A ten-pole servo rotor needs a laminated core between shaft and magnets: 76 sheets over 38 mm, 4.56 million a year.

From the axis outward: the shaft's knurled seat is 22.08 in diameter with one flat, 10.2 from the axis. The magnets have flat undersides, 12.2 wide, are 3.2 thick in the middle and 1.2 at their edges. Over them come a 0.2 band and a 0.5 air gap, inside a stator bore of 49.

The magnets lie in two rows along the shaft. To cancel cogging, the rear row must stand 3° round from the front one, yet the shaft's flat runs straight through and we will pay for only one sheet shape. The magnets are bonded, and must be located while the adhesive cures. Peak torque is 7.17 N m, and the rated speed 3000 rpm.

Working inward from the stator, 24.5 - 0.5 - 0.2 - 3.2 puts the magnet seats 20.6 mm from the axis. There are ten flats, each 12.3 wide for a 12.2 magnet. Nibs 0.9 high between them locate the magnets and stay below their 1.2 mm edges.

The skew comes from the bore. Its flat stands 1.5° off a pole's centre line. Half the sheets go on one way up and half turned over, which puts the two rows 3° apart on a straight flat.

The bore is 22 ±0.03, so it is 0.05 to 0.11 tight on the knurl, which carries the torque. The flat has 0.02 of play; it only sets the angle.

The sheet is stamped from 0.5 mm M400-50A. Bore, flat and magnet seats are cut in one compound die, because any offset between them would make the air gap uneven. The outline's corners are rounded to 0.25 for the punch.

The model, in FreeCAD:

```python
"""Rotor sheet. The flat in its bore stands half the skew off a pole, so that the rear pack, turned over, is skewed against the front one."""

import FreeCAD as App
import Part
from FreeCAD import Vector

POLES = 10
SHEET_T = 0.5
PUNCH_R = 0.25
CORE_SEAT_D = 22
CORE_FLAT, FLAT_PLAY = 10.2, 0.02  # clocks the two packs of rotor sheets
POLE_SEAT, NIB_H = 20.6, 0.9
MAGNET_W = 12.2
SKEW = 3

Z = Vector(0, 0, 1)


def mirrored(half):
    """An outline from its half at -y."""
    return half + [(x, -y) for x, y in reversed(half)]


def rotor_sheet_points():
    half = MAGNET_W / 2 + 0.05
    side = [(POLE_SEAT + NIB_H, -half), (POLE_SEAT, -half)]
    return [App.Rotation(Z, 360 / POLES * k).multVec(Vector(x, y, 0)) for k in range(POLES) for x, y in mirrored(side)]


points = rotor_sheet_points()
sheet = Part.Face(Part.makePolygon(points + points[:1])).extrude(Z * SHEET_T)
corners = [e for e in sheet.Edges if e.BoundBox.ZLength > SHEET_T / 2]
sheet = sheet.makeFillet(PUNCH_R, corners)

bore = Part.makeCylinder(CORE_SEAT_D / 2, SHEET_T)
flat = Part.makeBox(CORE_SEAT_D, CORE_SEAT_D, SHEET_T, Vector(CORE_FLAT + FLAT_PLAY, -CORE_SEAT_D / 2, 0))
flat.rotate(Vector(0, 0, 0), Z, SKEW / 2)

result = sheet.cut(bore.cut(flat))
Part.show(result)
```
